A barn robot's welded tub needs two identical upright walls, 160 a year, to carry its wheels and the shaft that lifts its scraper. Measured from the middle of the wheelbase at floor level, each stands between end plates at y = ±467.1 mm, on a tub floor at z = 65.9 whose end bends have a 12 mm inside radius, and under a bracket at z = 390.5; axle housings 86 mm across pass through at y = ±250, z = 200, each with six M10 screws on a 117 mm circle, and bushes of 39 mm outside diameter for two meshing gears sit at y = 380, z = 250 and z = 352. A wheel 74 mm outside the wall carries up to 2.7 kN, a chain 80 mm inside it pulls with up to 6.9 kN in each strand, and slurry splashes everything.

The chain is the hard load. With both strands tight it tilts a housing by 13.8 kN × 0.080 m = 1.1 kN m, which puts about 6.3 kN on the worst of six screws. I take 9.53 mm S235 plate, which welds readily to the tub and gives the screw heads a firm seat.

The outline and the axle openings are laser-cut. Openings of 86.3 mm and 11 mm screw holes leave the housings room to settle. The lower corners are rounded to 12 mm, so the wall drops fully into the tub's bends.

The two 39 mm bush seats need more care, because their 102 mm spacing sets how the gears mesh. They are bored in one set-up after cutting. Both walls get both seats, so one part serves either side; a seat that isn't needed can be plugged.

The model, in build123d:

```python
"""Side wall, drawn lying flat: x here is the robot's y, y is its height z, and the plate's thickness runs along z."""

import math
from build123d import *

T1 = 1.52
T3 = 3.04
T4 = 3.42
T5 = 4.76
T6 = 6.35
T8 = 7.94
T10 = 9.53
BEND_R = {T1: 3.5, T3: 3, T4: 5, T5: 5, T6: 8, T8: 12, T10: 12}  # inside bend radius for each plate
CLEAR = {3: 3.4, 4: 4.5, 5: 5.5, 6: 6.6, 8: 9, 10: 11, 12: 13.5, 16: 17.5}  # clearance holes, ISO 273 medium
SIDES = (1, -1)  # front, rear
TUB_END = 475
TUB_Z = 58
FLOOR_Z, INNER_END = TUB_Z + T8, TUB_END - T8
SHELF_Z = 400
WALL_TOP = SHELF_Z - T10
TYRE_D = 400
AXLE_Y, AXLE_Z = 250, TYRE_D / 2
HOUSING_D = 86
HOUSING_PCD = 117
LIFT_Y = 380
LIFT_Z = 250
MODULE = 3
GEAR_TEETH = 51
PINION_TEETH = 17
PINION_Z = LIFT_Z + MODULE * (GEAR_TEETH + PINION_TEETH) / 2
SHORT_BUSH = (35.05, 39, 16, 47, 2)
LOW = (Align.CENTER, Align.CENTER, Align.MIN)


def outline(*corners):
    """A flat shape from its corners: (x, y), or (x, y, radius) for a round one."""
    twice_area = sum(a[0] * b[1] - a[1] * b[0] for a, b in zip(corners, corners[1:] + corners[:1]))
    with BuildSketch(mode=Mode.PRIVATE) as shape:
        Polygon(*[c[:2] for c in (corners if twice_area > 0 else corners[::-1])], align=None)
        for c in corners:
            if len(c) == 3:
                fillet(shape.vertices().sort_by_distance((c[0], c[1], 0))[0], c[2])
    return shape.sketch


def even(*corners):
    """The outline whose right half has these corners."""
    return outline(*corners, *[(-c[0], *c[1:]) for c in corners[::-1]])


def holes(plane, spots, d, depth):
    """Holes that enter at plane and run along its normal."""
    with Locations(*[plane * Pos(*spot) for spot in spots]):
        Cylinder(d / 2, depth, align=LOW, mode=Mode.SUBTRACT)


def circle(d, count, start=0.0):
    return [(d / 2 * math.cos(a), d / 2 * math.sin(a)) for a in (math.radians(start + 360 * k / count) for k in range(count))]


with BuildPart() as wall:
    extrude(even((INNER_END, FLOOR_Z, BEND_R[T8]), (INNER_END, WALL_TOP)), T10)
    for s in SIDES:
        holes(Plane.XY, [(s * AXLE_Y, AXLE_Z)], HOUSING_D + 0.3, T10)
        holes(Plane.XY, [(s * AXLE_Y + u, AXLE_Z + v) for u, v in circle(HOUSING_PCD, 6)], CLEAR[10], T10)
    holes(Plane.XY, [(LIFT_Y, LIFT_Z), (LIFT_Y, PINION_Z)], SHORT_BUSH[1], T10)  # bored in one set-up: they set the lift gears' centre distance

result = wall.part
```
